- Front cover of a humanoid robot's torso; it gets leaned on and knocked.
- Datum: the seam plane with the back cover, x negative forward; y from the middle; heights as on the robot's drawing.
- Behind it: a frame plate at x −47, fans to −62, and microphones to −87 at height 1,162.
- Two cross braces are bonded to its inside at heights 874 and 1,062, reaching x −117.
- A microphone grille has a pad of 129 x 11 mm with rounded ends, which passes through the cover at height 1,162.
- A shoulder drive 74 mm in diameter comes out at each side, centred on the seam plane at about height 1,136. A separate trim piece closes the gap round it.
- A trim panel covers its middle from height 1,052 up to the neck, and the belly cover laps over it below 870.
- 100 robots a year.

A cover this size with one smooth face suits forming: ABS sheet drawn over a raised tool, then trimmed. A raised tool grips the part as it cools, so the side walls lean in by 3° toward the front and the shell lifts off.

The wall is 2.5 mm. The front runs at x −119.5 up to the chest, which puts its inside on the braces at −117, and from there it slopes back to the neck. The braces carry a leaning hand to the frame, so the skin needs no ribs, which forming couldn't give it anyway.

It reaches from height 848 to 1,238, under the neighbouring trim at both ends. The rear edge stops 0.2 mm short of the seam plane, so two trimmed edges never push each other apart. The sides are cut flat at y ±156. As the chest is wider than that, the cut itself opens the armholes. But it meets the wall at a shallow slant: alone, the 2.5 mm would run out to a knife edge, over about 13 mm of height below each armhole and about 8 mm of depth along its front at height 1,085, and would chip and crack when the cover is knocked. So a strip of ABS 2.5 mm thick and about 20 mm wide, cut to the armhole's curve and warmed to the wall's, is bonded to the inside, flush with the opening. It runs from the seam below the armhole round its front to the seam above, and keeps the edge at least 2.5 mm thick.

The one routed opening, 130 x 12 mm, leaves 0.5 mm round the grille's pad.

The model, in CadQuery:

```python
"""Chest shell."""

import math
import cadquery as cq


def section(z, half, front, n, mid, slope):
    """The front half's outline at height z: half wide to each side at x = mid, reaching forward to front. n: 2 an ellipse, 3 full, 6 nearly square. It leans in from mid by slope, the draft."""
    high = front - mid
    lean = min(slope * abs(high), 0.6 * half)
    fine = []
    for k in range(401):
        t = k * math.pi / 400
        r = abs(math.sin(t)) ** (2 / n) if 0 < k < 400 else 0
        across = math.copysign(abs(math.cos(t)) ** (2 / n), math.cos(t))
        fine.append(cq.Vector(mid + high * r, -(half - lean * r) * across, z))
    run = [0]
    for a, b in zip(fine, fine[1:]):
        run.append(run[-1] + (b - a).Length)
    points = [fine[0]]
    for k in range(1, 12):
        s = run[-1] * k / 12
        i = sum(length <= s for length in run) - 1
        points.append(fine[i] + (fine[i + 1] - fine[i]) * ((s - run[i]) / (run[i + 1] - run[i])))
    points.append(fine[-1])
    ways = [cq.Vector(way * high, lean, 0).normalized() * (run[-1] / 12) for way in (1, -1)]
    curve = cq.Edge.makeSpline(points, tangents=ways, parameters=list(range(13)), scale=False)
    chord = cq.Edge.makeLine(cq.Vector(mid, half, z), cq.Vector(mid, -half, z))
    return cq.Wire.assembleEdges([curve, chord])


def even(rows):
    """Rows at even steps, on curves that pass through the given ones and never overshoot them: a loft through uneven sections bulges."""
    steps = [math.hypot(b[0] - a[0], max(abs(v - u) for u, v in zip(a[1:4], b[1:4]))) for a, b in zip(rows, rows[1:])]
    rates = [[(v - u) / h for u, v in zip(a, b)] for a, b, h in zip(rows, rows[1:], steps)]
    slopes = [rates[0], *([2 * p * q / (p + q) if p * q > 0 else 0 for p, q in zip(a, b)] for a, b in zip(rates, rates[1:])), rates[-1]]
    out, count = [], min(max(round(sum(steps) / 15), 20), 40)
    for i in range(count):
        s, k = i * sum(steps) / (count - 1), 0
        while k < len(steps) - 1 and s > steps[k]:
            s, k = s - steps[k], k + 1
        t, h = s / steps[k], steps[k]
        out.append([
            (1 + 2 * t) * (1 - t) ** 2 * a + t * (1 - t) ** 2 * h * p + t * t * (3 - 2 * t) * b + t * t * (t - 1) * h * q
            for a, b, p, q in zip(rows[k], rows[k + 1], slopes[k], slopes[k + 1])
        ])
    return out


FAR = 400  # beyond any piece
SKIN, SEAM = 2.5, 0.2  # formed covers, and the gap at their trimmed edges

FRAME_IN, FRAME_T = 42, 5  # the frame's front and back plates
FRAME_OUT = FRAME_IN + FRAME_T
CHEST_DEPTH = 70
BACK_POST = 60
CHEST, BACK = -(FRAME_OUT + CHEST_DEPTH + SKIN), FRAME_OUT + BACK_POST + SKIN
TORSO_ROWS = [  # z, half width, front, back, fullness of the front
    (760, 147, CHEST, BACK, 2.9), (870, 147, CHEST, BACK, 2.9), (940, 149, CHEST, BACK, 3.1), (1000, 155, CHEST, BACK, 3.6),
    (1045, 163, CHEST, BACK, 4), (1085, 166, CHEST, BACK, 4.2), (1120, 167, -113, 105, 4.2), (1160, 166, -95, 93, 4), (1195, 162, -76, 76, 3.3),
    (1216, 138, -65, 63, 2.8), (1238, 93, -54, 50, 2.4), (1258, 55, -45, 39, 2.1), (1280, 38, -41, 31, 2), (1330, 34, -40, 28, 2)]
SHELL_Z = (848, 1238)
SHELL_H = SHELL_Z[1] - SHELL_Z[0]
ARMHOLE_Y = 156
STRIP = [(0, 1000), (-25, 1000), (-72, 1032), (-89, 1085), (-88, 1132), (-56, 1190), (-25, 1213), (0, 1213)]  # outer edge of the strip that backs each armhole, about 20 from the opening
STRIP_R = 40
MIC_Z = 1162
MIC_L = 146


def torso_shape(wall):
    """The front half, set in by wall. Shells and panels lie on each other, so all are lofted through the same heights."""
    rows, wires = even(TORSO_ROWS), []
    for row, below, above in zip(rows, rows[:1] + rows, rows[1:] + rows[-1:]):
        z, half, front, _, n = row
        lean_y, lean_x = [math.hypot(1, (above[i] - below[i]) / (above[0] - below[0])) for i in (1, 2)]
        wires.append(section(z, half - wall * lean_y, front + wall * lean_x, n, 1 + 0.1 * wall, math.tan(math.radians(3)) * lean_y))
    return cq.Workplane(obj=cq.Solid.makeLoft(wires))


inside = torso_shape(SKIN)

# What the flat cut opens in the wall, seen from the side.
beyond = (
    cq.Workplane("XY")
    .box(2 * FAR, FAR - ARMHOLE_Y, SHELL_H, centered=(True, False, False))
    .translate((0, ARMHOLE_Y, SHELL_Z[0]))
)
armhole = inside.intersect(beyond).faces("<Y").val()

# The room inside the wall, less the strips bonded round the armholes, which are as thick as the wall.
strip = cq.Sketch().polygon(STRIP + STRIP[:1]).vertices("not >X").fillet(STRIP_R)
strips = (
    cq.Workplane("XZ")
    .placeSketch(strip)
    .extrude(FAR, both=True)
    .cut(torso_shape(2 * SKIN))
)
room = inside.cut(strips)

trim = (
    cq.Workplane("XY")
    .box(FAR - SEAM, 2 * ARMHOLE_Y, SHELL_H, centered=(False, True, False))
    .translate((-FAR, 0, SHELL_Z[0]))
)
shell = torso_shape(0).cut(room).intersect(trim)

# ends both strips square, flush with the openings
opening = cq.Solid.extrudeLinear(armhole.translate(cq.Vector(0, 10, 0)), cq.Vector(0, -FAR, 0))
shell = shell.cut(cq.Workplane(obj=opening))

mic_window = cq.Workplane("YZ").center(0, MIC_Z).slot2D(MIC_L - 16, 12).extrude(-FAR)
shell = shell.cut(mic_window)

result = shell
```
